The thin side cover of a small driverless cart runs close past a drive wheel. If someone pushes the cover in, it must not touch the tyre. Design the support behind it; the yearly need is 300.

All x from the wheel's axle, y from the cart's centre line, heights from the floor.
- Cover: inner face at y = 248. A lit strip occupies it above height 119.
- Tyre: 200 mm diameter, outer face at y = 238, axle at height 100. It moves 9 mm up and down and 2 mm fore and aft.
- Fixing: undersides of two plates at height 100, which begin at x = ±198 and end at y = 205. Each has M5 threads at x = ±211, y = 172 and 196.
- Castor plates begin at x = ±228. Sensor holders below reach height 88.
- Load: 300 N inwards, anywhere along the wheel.

Only 10 mm lies between tyre and cover, and the support has to pass through it at axle height, where the wheel is longest. I give the rail a neck 7 mm deep, which leaves 3 mm to the tyre. It is 216 mm long, so the wheel at rest has 8 mm at each end.

Beyond the wheel the rail at once becomes 24 mm deep and widens towards its ears. These hold the neck's ends almost rigidly. At the worst place, 300 N gives 4/27 × 300 × 216 = 9.6 N·m, or 118 MPa in a neck 10 mm high. A push in the middle bows it about 0.8 mm.

6061-T6 plate carries that with a factor of two, and routing cuts the whole outline and its four holes flat. Inner corners have 7 mm radii. The rail is symmetrical, so it fits either flank.

The model, in build123d:

```python
"""Flank rail. Spans the drive wheel from plate to plate, and backs the side cover under its lit strip; the same piece right and left.

x and y are the brief's; z = 0 is the rail's underside, 90 mm above the floor."""

import math
from build123d import *

RIGHT, LEFT = -1, 1
SIDES = (RIGHT, LEFT)
CLEAR = {3: 3.4, 4: 4.5, 5: 5.5, 6: 6.6, 8: 9}
WIDTH = 500
SKIN = 2
PLATE = 10  # all frame plates
SIDE_Y = WIDTH / 2 - SKIN
INSIDE_R = 7
FRAME_FOOT = 191
BRIDGE_X = FRAME_FOOT + INSIDE_R
BRIDGE_SCREW_X = (211, 320)
WHEEL_W = 40
TRACK = 436
WHEEL_GAP = 3
FLANK_NECK = (108, (TRACK + WHEEL_W) / 2 + WHEEL_GAP)
FLANK_ARM_Y, FLANK_EAR_Y, FLANK_END, FLANK_BEVEL, FLANK_SCREW_Y = (224, 204), 162, 224, 20, (172, 196)
DOWN = (Align.CENTER, Align.CENTER, Align.MAX)
CUT = Mode.SUBTRACT


def above(points, z):
    return [Pos(x, y, z) for x, y in points]


def drill(places, d, depth):
    with Locations(*places):
        Cylinder(d / 2, depth, align=DOWN, mode=CUT)


def near(shapes, points):
    """The vertices of a sketch that lie at the given points."""
    return [v for v in shapes if any(math.hypot(v.X - x, v.Y - y) < 0.01 for x, y in points)]


FLANK_HOLES = [(end * BRIDGE_SCREW_X[0], y) for end in SIDES for y in FLANK_SCREW_Y]

inside = [FLANK_NECK, (BRIDGE_X, FLANK_ARM_Y[1])]
outside = [(FLANK_NECK[0], FLANK_ARM_Y[0]), (BRIDGE_X, FLANK_EAR_Y), (FLANK_END, FLANK_EAR_Y), (FLANK_END, SIDE_Y - FLANK_BEVEL), (FLANK_END - FLANK_BEVEL, SIDE_Y)]
half = [inside[0], outside[0], inside[1], *outside[1:]]
with BuildPart() as rail:
    with BuildSketch() as plan:
        Polygon(*half, *[(-x, y) for x, y in reversed(half)], align=None)
        for corners, radius in ((inside, INSIDE_R), (outside, 4)):
            fillet(near(plan.vertices(), [(end * x, y) for end in SIDES for x, y in corners]), radius)
    extrude(amount=PLATE)
    drill(above(FLANK_HOLES, PLATE), CLEAR[5], PLATE)

result = rail.part
```
